Each digit of a therapy glove is driven from its back. The fingertip needs a holder on the palm side, so that it follows when the drive lifts it open.

Datum: the rim where holder and back cover meet, at the very tip; distances run back along the finger.
- Back cover's rim: 24 mm wide, with 8 mm corner radii at the tip. The two are sewn edge to edge.
- Fingertip: up to 18 mm wide, reaching 12 mm below the rim.
- The finger bends up to 50° on lines 19.5, 40.5 and 61.5 mm behind the tip. The last one must stay uncovered; on the little finger it runs 25° askew, with its middle at 61.5 mm.
- Pull of the fingertip on the holder: 3 N.
- One shape for all five digits.
- Skin contact, daily use, put on stiff fingers.
- 100,000 a year.

A stiff finger can't feel its way into limp cloth, so the pocket has to stand open by itself. Foam laminate of 2 mm, heated and set over a finger last, does that and stays soft on skin. It also has some stretch, which lets one shape serve five digits.

The pocket is 15 mm deep outside and 13 inside, and 20 mm wide inside at the rim. The sides draw in toward the sole, and the nose rises over its last 24 mm like a fingertip, so little loose cloth is left in front.

It is 55 mm long and so stops short of the last bending line on all five digits. On four of them that line runs straight across at 61.5 mm. On the little finger it runs askew: at one side of the 24 mm rim it comes 12 x tan 25° = 5.6 mm nearer, to 55.9 mm. A pocket of 58 mm would cover it there by 2.1 mm; this one stays 0.9 mm clear. The two nearer lines are covered. At 40 mm a slit of 10.5 x 1.6 mm crosses the sole, so that the cloth folds there; at 19.5 mm the foam itself must give. Its edges are rounded on the inside, where the finger lies. A blade in the last opens it.

The model, in CadQuery:

```python
"""Finger pocket. The palm side of a fingertip, drawn sole up: the rim lies at z = 0 with its tip at y = 0, and the finger runs back along -Y."""

import math
import cadquery as cq

CLOTH = 2
STRIP_WIDTH, STRIP_R = 24, 7
POCKET_LENGTH, POCKET_DEPTH = 55, 15  # the little finger's askew bending line comes to 55.9 at one side
POCKET_SHAPE = (POCKET_DEPTH, 28, 5)
SLIT_WIDTH = 10.5
SLIT_GAP = 1.6
SLIT_FROM_TIP = 40


def sin(angle):
    return math.sin(math.radians(angle))


def cos(angle):
    return math.cos(math.radians(angle))


def fingertip(inset, length, depth, nose, side):
    """Half a fingertip above z = 0, ending at y = 0: round at the sides, tapering over the nose."""
    levels = []
    for angle in (0, 15, 30, 45, 60, 72, 82):
        bulge = (side - inset) * cos(angle)
        end = -nose + (nose - inset) * cos(angle)
        x = STRIP_WIDTH / 2 + bulge - side
        r = STRIP_R + 1 + bulge - side
        level = (
            cq.Workplane("XY", origin=(0, 0, (depth - inset) * sin(angle) / sin(82)))
            .moveTo(-x, -length)
            .lineTo(x, -length)
            .lineTo(x, end - r)
            .tangentArcPoint((-r, r))
            .lineTo(-x + r, end)
            .tangentArcPoint((-r, -r))
            .close()
        )
        levels.append(level.val())
    return cq.Workplane(obj=cq.Solid.makeLoft(levels))


def fingertip_cloth(length, *shape):
    return fingertip(0, length, *shape).cut(fingertip(CLOTH, length + 1, *shape))


def slit_blade():
    """The slit at the crease; its edge is rolled round toward the finger."""
    roll = CLOTH + 0.1
    levels = []
    for out, z in [(roll, -1), *[(roll * (1 - sin(a)), roll * (1 - cos(a))) for a in range(0, 91, 15)], (0, 2 * CLOTH)]:
        level = cq.Workplane("XY", origin=(0, -SLIT_FROM_TIP, POCKET_DEPTH - CLOTH + z - 0.02)).slot2D(
            SLIT_WIDTH + 2 * out, SLIT_GAP + 2 * out
        )
        levels.append(level.val())
    return cq.Workplane(obj=cq.Solid.makeLoft(levels, True))


result = fingertip_cloth(POCKET_LENGTH, *POCKET_SHAPE).cut(slit_blade())
```
